A robot's battery pack is raised from below into an opening in the floor plate, in a pan screwed to the plate's underside. This part bridges the middle of the opening from above and gives the pack something to be held against.

Datum: the middle of the opening, at the plate's top face.

- Pack: 250 x 96 mm, 3.7 kg; its top is 26 mm above the datum.
- Opening: 269 x 102 mm, in a 6 mm plate.
- Four M4 threads in the plate, at ±65 mm along and ±62 mm across.
- Two foam strips, 8 mm thick and 70 mm long, lie across the pack, 110 mm apart. They should be squeezed by a quarter, which takes about 90 N.
- The pack's plug is on top, 111 mm behind the middle, and must stay free.
- Jolts of 2 g must not lift the pack.
- 3,000 a year; dry, indoors.

This is a hat of 1.5 mm DC01 sheet, laser cut and given four bends. Its job is height: the inside of the crown stands 32 mm above the plate, 6 mm over the pack, so 8 mm foam is squeezed by a quarter.

With 90 N from the foam and 36 N of its own weight, the pack lifts only at (90 + 36) / 36 = 3.5 g.

The hat is 98 mm wide inside, which guides the pack with 1 mm on each side as it rises. Its flanges reach out to 72 mm from the middle, well past the opening's edge at 51, and lie flat on the plate.

It is only 160 mm long. That covers both foam strips and leaves the plug about 27 mm clear of its end. The screw holes are 5.5 mm for M4, so the spread of four bends doesn't matter. The sheet is zinc plated.

The part in CadQuery (millimetres):

```python
"""Battery lid. x runs forward along the pack, z up; the middle of the opening, at the plate's top face, is at (-30, 0, 86)."""

import cadquery as cq

SIDES = (1, -1)  # left, right
CLEAR = {3: 3.4, 4: 4.5, 5: 5.5, 6: 6.6, 8: 9}  # clearance holes
PLATE_Z = 80
PLATE_T = 6
PLATE_TOP = PLATE_Z + PLATE_T
BATTERY, BATTERY_X, BATTERY_Z = (250, 96, 74), -30, 38
FOAM_T = 8
BOX_W = BATTERY[1] + 2
BOX_T = 1.5
LID_L = 160
LID_SCREWS = [(BATTERY_X + a * 65, s * 62) for s in SIDES for a in SIDES]
LID_Z = BATTERY_Z + BATTERY[2] + 0.75 * FOAM_T  # squeezes the strips by a quarter, with about 90 N

# Half of the sheet's section, with sharp bends
half = [
    (-BOX_W / 2, LID_Z),
    (-BOX_W / 2, PLATE_TOP),
    (-72, PLATE_TOP),
    (-72, PLATE_TOP + BOX_T),
    (-BOX_W / 2 - BOX_T, PLATE_TOP + BOX_T),
    (-BOX_W / 2 - BOX_T, LID_Z + BOX_T),
]

hat = (
    cq.Workplane("YZ", origin=(BATTERY_X, 0, 0))
    .polyline(half + [(-y, z) for y, z in half[::-1]])
    .close()
    .extrude(LID_L / 2, both=True)
)


def bends(body, levels):
    """The lengthwise edges of the bends at the given heights."""
    return body.edges("|X").filter(
        lambda e: abs(e.Center().y) < 60 and any(abs(e.Center().z - z) < 0.01 for z in levels)
    )


# The inner radius of each bend is the sheet's thickness
hat = bends(hat, (PLATE_TOP + BOX_T, LID_Z)).fillet(BOX_T)
hat = bends(hat, (PLATE_TOP, LID_Z + BOX_T)).fillet(2 * BOX_T)

holes = (
    cq.Workplane("XY", origin=(0, 0, PLATE_TOP - 5))
    .pushPoints(LID_SCREWS)
    .circle(CLEAR[5] / 2)
    .extrude(10)
)

result = hat.cut(holes)
```
